In the rotor of a small outrunner motor, a ring has to carry the magnetic flux between 14 arc magnets and hold them evenly spaced at 30,000 rpm. It is bonded into an aluminium bell with a bore of 27.42 mm, against a shoulder at the upper end that also stops the magnets. The magnets are 7 mm high, 0.78 mm thick, span 19 degrees and weigh 0.165 g each; their inner faces must lie at a radius of 11.7 mm, and the field there is about 1.04 T. The motor works outdoors in grass and dust, and 1,200 rings are needed a year.

Flux needs iron, so the ring is mild steel, turned from tube and nickel-plated against rust. It is 27.4 mm outside, a close fit for bonding, and a 0.3 mm chamfer leads it into the bell.

The seats lie at 25 mm diameter, which leaves a 1.2 mm wall behind the magnets. Half a magnet's flux returns each way: 1.04 x 1.94 x 7 / (1.2 x 7.5) = 1.6 T, which mild steel still carries.

Between the seats stand 14 ribs, 0.3 mm high. They set the pitch without a jig and leave each magnet 0.4 degrees of play. The seats run through the full 7.5 mm height, so one broach cuts them all in a single pass. At full speed a magnet pulls outward with about 20 N, into its seat, so the glue is not pulled.

CAD program (CadQuery, mm):

```python
"""Flux ring, drawn at its height in the motor: z = 0 is the face on which the motor stands, 5.8 mm below the ring."""

import cadquery as cq

BREAK = 0.3
MAGNETS = 14
MAGNET_T = 0.78
MAGNET_ARC = 19
RING_ID, RING_OD, RING_H = 25, 27.4, 7.5  # its wall keeps the magnets' flux under 1.7 T
RIB_TIP_D, MAGNET_PLAY = 24.4, 0.4  # ribs in the ring's bore set the magnets' pitch; the play is in degrees
BELL_Z = 5.8

ring = (
    cq.Workplane("XY", origin=(0, 0, BELL_Z))
    .circle(RING_OD / 2)
    .extrude(RING_H)
    .edges(">Z")
    .chamfer(BREAK)
    .faces(">Z")
    .workplane()
    .hole(RIB_TIP_D)
)
pocket = (
    cq.Workplane("XZ")
    .moveTo(RING_ID / 2 - MAGNET_T, BELL_Z)
    .rect(MAGNET_T, RING_H, centered=False)
    .revolve(MAGNET_ARC + MAGNET_PLAY, (0, 0, 0), (0, 1, 0))
)
for i in range(MAGNETS):
    ring = ring.cut(pocket.rotate((0, 0, 0), (0, 0, 1), i * 360 / MAGNETS - MAGNET_PLAY / 2))

result = ring
```
